Two tubes in a valve's drive meet end to end and must be joined so that a fitter can part them. You are designing one of the two identical halves that grip them: 2,000 a year.

Both tubes are 23.9 mm outside. Each has a groove with a 20 mm root, 4.2 mm wide, whose nearer wall is 6 mm from the tube's end. The ends touch, so an 8.1 kN push goes straight through them. The halves only see the pull, 3.6 kN, while a seat is being washed. Lost motion should stay near 0.1 mm.

A sleeve slides down over the closed pair from above. Its bore is 28 mm and covers 20 mm of length. The halves go on from the side, in a frame that is hosed down but carries no product.

Only the pull matters here, and the place is wet but not in contact with product, so 304 stainless is enough. The pair is turned as one ring, then split, which keeps both halves on the same diameters. The cut leaves 1 mm between them, so they close on the tubes before they meet each other.

The ring is 27.9 mm outside, to slide in the 28 mm sleeve, and 20 mm long. Its top edge is chamfered to lead the sleeve on.

Inside, a lip at each end has a 20.1 mm bore and is 3.95 mm thick, to drop into the 4.2 mm groove. The 24 mm relief between the lips is 12.1 mm long against 12 mm between the groove walls: 0.1 mm of lost motion.

The lips bear on about 127 mm², so 3.6 kN gives 28 MPa. The 1.95 mm wall between them, about 155 mm² for the pair, carries 23 MPa.

The part in CadQuery (millimetres):

```python
"""Coupling half."""

import cadquery as cq

FIT = 0.1
EDGE = 0.5
STEM_D = 24
HALF_D = 28
HALF_L = 20
HALF_GAP = 1
NOTCH_D = 20
NOTCH_AT = 6

lip = NOTCH_AT + FIT / 2

half = (
    cq.Workplane("XY")
    .cylinder(HALF_L, (HALF_D - FIT) / 2)
    .faces(">Z")
    .chamfer(EDGE)
    .faces(">Z")
    .workplane()
    .hole(NOTCH_D + FIT)
    .cut(cq.Workplane("XY").cylinder(2 * lip, STEM_D / 2))
)

# Keep the side beyond half the gap
side = (
    cq.Workplane("XZ")
    .workplane(offset=HALF_GAP / 2)
    .rect(2 * HALF_D, 2 * HALF_L)
    .extrude(HALF_D)
)

result = half.intersect(side)
```
